2,000 a year, two to a ladder: the pin on which a spring arm turns at the side of an attic ladder's frame.

Measure outward from the frame board. A steel plate 3 thick lies on the board, with a 12.4 hole for the pin. Nothing may stand out behind the plate. The arm is 5 thick, with a 12.4 bore, and must run between 14 and 19 from the board, turning freely through 140 degrees with little end play. It has to go on after the pin is fixed, and come off for repair.

The arm pulls across the pin with about 1,050 N, and with 2,250 N if the climber treads on one side. The pivot is greased once, at the works, and should last 2,000 openings in a dusty loft.

The arm runs 11 mm clear of the plate, so the pin needs a spacer as well as a journal. Both are turned in one piece from S355 bar. A collar 20 across rests on the plate and ends at 13.75. The 12 mm journal goes on to 19.25, which gives the arm 0.5 of end play.

The inner end stops 1.5 short of the plate's back. That hollow takes a plug weld, which stays flush with the board. Zinc plating follows the welding.

Outside is an M8 thread for a washer and lock nut. They tighten against the journal's shoulder, not on the arm, so the arm stays free and can be taken off. A plain 8 mm seat centres the washer, and a relief 6.4 across ends the thread.

The arm's load acts 13.5 from the plate: 1,050 x 13.5 / 170 = 83 MPa in the 12 mm end, or 179 one-sided.

The model, in FreeCAD:

```python
"""Pivot pin. The crank's washer is centred on a plain seat below the thread's relief."""

import FreeCAD as App
import Part
from FreeCAD import Vector

THIN_BOARD = 18
SHEET, PLAY = 3, 0.5                                 # plates and brackets; end play of a pivot
FRAME_W = 560
INSIDE = FRAME_W / 2 - THIN_BOARD
ARM_T = 5
CRANK_Y = 243
JOURNAL = 12
COLLAR_D = 20
PIN_START, PIN_THREAD, WASHER_SEAT, RELIEF_D, RELIEF_W = 1.5, 13, 1.5, 6.4, 2
COLLAR_TOP = INSIDE - CRANK_Y - ARM_T - PLAY / 2
JOURNAL_TOP = COLLAR_TOP + ARM_T + PLAY

relief_start = JOURNAL_TOP + WASHER_SEAT
thread_start = relief_start + RELIEF_W
pin_end = JOURNAL_TOP + PIN_THREAD
chamfer = (8 - RELIEF_D) / 2

pin = Part.makeCylinder(JOURNAL / 2, SHEET - PIN_START, Vector(0, 0, PIN_START))
pin = pin.multiFuse([
    Part.makeCylinder(COLLAR_D / 2, COLLAR_TOP - SHEET, Vector(0, 0, SHEET)),
    Part.makeCylinder(JOURNAL / 2, JOURNAL_TOP - COLLAR_TOP, Vector(0, 0, COLLAR_TOP)),
    Part.makeCylinder(8 / 2, WASHER_SEAT, Vector(0, 0, JOURNAL_TOP)),
    Part.makeCylinder(RELIEF_D / 2, RELIEF_W, Vector(0, 0, relief_start)),
    Part.makeCylinder(8 / 2, pin_end - chamfer - thread_start, Vector(0, 0, thread_start)),  # M8
    Part.makeCone(8 / 2, 8 / 2 - chamfer, chamfer, Vector(0, 0, pin_end - chamfer)),
])

result = pin.removeSplitter()
Part.show(result)
```
